This piece hangs two landing skids and the trim weights under a 4 kg underwater vehicle. We make 300 vehicles a year, each with one.

Datum: the vehicle's middle, on the plane of its mounting lugs; x forward, y sideways, z up.

- **Lugs:** flat undersides, 42 mm wide and 10 mm long, at x = ±109, each with M4 threads at y = ±14.
- **Skids:** 9.5 mm sheets that lean outward by 12° toward the ground. Their inner faces cross z = 0 at y = ±57.8. M4 bolts pass through them 17 mm down that slope, at x = -80, -66, 84 and 98.
- **Trim weights:** bars across the vehicle below, on M4 screws from underneath at x = -73 and 91, y = ±28.

The ground is 51 mm down. A hard landing puts 120 N on one skid, at y = 69. The vehicle also climbs and dives, so don't close off its underside. Salt water.

All the fixings lie on one level except the skids' bolts, so one flat sheet with four bent tabs does the job. I choose 5052-H32, 3.04 mm thick, for its resistance to sea water and its bending.

A 42 mm spine joins the lugs. Two arms, 28 mm wide, cross it at x = -73 and 91, and their ends bend down by 78° to match the skids' lean. Each tab takes two bolts.

In a hard landing each arm carries 60 N. At the weights' holes the lever is 41 mm and 22.6 mm of width remains: 2,440/34.8 = 70 MPa, about a third of yield.

The holes for the weights are 5.4 mm, for pressed-in M4 nuts, so the screws can go in from below with no spanner above. Four 20 mm holes along the spine let water through.

The sheet is laser cut and bent, then tumbled to break its edges, because anodising is thin on sharp ones.

The model, in CadQuery:

```python
"""Skid plate."""

from math import cos, radians, sin, tan
import cadquery as cq

AXIS_HEIGHT = 106
RETAINER_X = (104, 114)
LUG_W = 42
LUG_Z = -55
LUG_SCREW_Y = 14
POD_Y = 83
SKID_X, SKID_Y = 9, 65
SKID_T, SKID_SPLAY = 9.53, 12
SKID_L = 298
SKID_H = 80
UPRIGHT_AT = 82
UPRIGHT_W = 28
SKID_SCREW_PITCH, SKID_SCREW_UP = 14, -5
PLATE_T, PLATE_BEND_R, TAB_END, PLATE_HOLE_D, PLATE_HOLE_PITCH = 3.04, 3.2, -12, 20, 32
BALLAST_SCREW_Y = 28
CLINCH_D = 5.4
RETAINER_MID = sum(RETAINER_X) / 2
ARM_X = (SKID_X - UPRIGHT_AT, SKID_X + UPRIGHT_AT)
SPLAY = radians(SKID_SPLAY)
SKID_UP, SKID_OUT = cq.Vector(-sin(SPLAY), cos(SPLAY)), cq.Vector(cos(SPLAY), sin(SPLAY))
SKID_HEIGHT = (SKID_H * SKID_UP.y + SKID_T * SKID_OUT.y) / 2
SKID_INSIDE = cq.Vector(SKID_Y, SKID_HEIGHT - AXIS_HEIGHT - LUG_Z) - SKID_OUT * (SKID_T / 2)
KNEE = SKID_INSIDE - SKID_UP * (SKID_INSIDE.y / SKID_UP.y)
TAB_TIP = SKID_INSIDE + SKID_UP * TAB_END


def hole(at, way, d, depth):
    return cq.Workplane(cq.Plane(at, (1, 0, 0), way)).circle(d / 2).extrude(depth)


SKID_SCREWS = [(at + step, SKID_SCREW_UP) for at in (-UPRIGHT_AT, UPRIGHT_AT) for step in (-SKID_SCREW_PITCH / 2, SKID_SCREW_PITCH / 2)]
LUG_SCREWS = [(x, y) for x in (-RETAINER_MID, RETAINER_MID) for y in (-LUG_SCREW_Y, LUG_SCREW_Y)]
BALLAST_SCREWS = [(x, y) for x in ARM_X for y in (-BALLAST_SCREW_Y, BALLAST_SCREW_Y)]
DRAIN_HOLES = [(SKID_X + k * PLATE_HOLE_PITCH, 0) for k in (-1.5, -0.5, 0.5, 1.5)]


def skid_plate_plan(reach):
    """Spine and two cross arms, with their holes."""
    arms = cq.Workplane("XY").pushPoints([(x, 0) for x in ARM_X]).box(UPRIGHT_W, 2 * reach, 2 * SKID_H)
    return (
        cq.Workplane("XY")
        .box(2 * RETAINER_X[1] + 4, LUG_W, 2 * SKID_H)
        .edges("|Z")
        .fillet(4)
        .union(arms)
        .edges("|Z")
        .filter(lambda e: abs(e.Center().x) < RETAINER_X[1] - 4 and abs(e.Center().y) < reach - 1)
        .fillet(5)
        .faces(">Z")
        .workplane(origin=(0, 0, 0))
        .pushPoints(LUG_SCREWS)
        .hole(4.5)
        .pushPoints(BALLAST_SCREWS)
        .hole(CLINCH_D)
        .pushPoints(DRAIN_HOLES)
        .hole(PLATE_HOLE_D)
    )


inner_knee = cq.Vector(KNEE.x - PLATE_T * tan(radians(90 - SKID_SPLAY) / 2), -PLATE_T)
half = [inner_knee, TAB_TIP - SKID_OUT * PLATE_T, TAB_TIP, KNEE]
section = [(p.x, p.y) for p in half] + [(-p.x, p.y) for p in reversed(half)]

plate = (
    cq.Workplane("YZ", origin=(-SKID_L / 2, 0, 0))
    .polyline(section)
    .close()
    .extrude(SKID_L)
    .edges("|X")
    .filter(lambda e: abs(e.Center().z + PLATE_T) < 0.01)
    .fillet(PLATE_BEND_R)
    .edges("|X and >Z")
    .fillet(PLATE_BEND_R + PLATE_T)
    .intersect(skid_plate_plan(POD_Y))
)
for side in (-1, 1):
    for x, up in SKID_SCREWS:
        at = SKID_INSIDE + SKID_UP * up
        plate = plate.cut(hole((SKID_X + x, side * at.x, at.y), (0, -side * SKID_OUT.x, -SKID_OUT.y), 4.5, 2 * PLATE_T))

result = plate
```
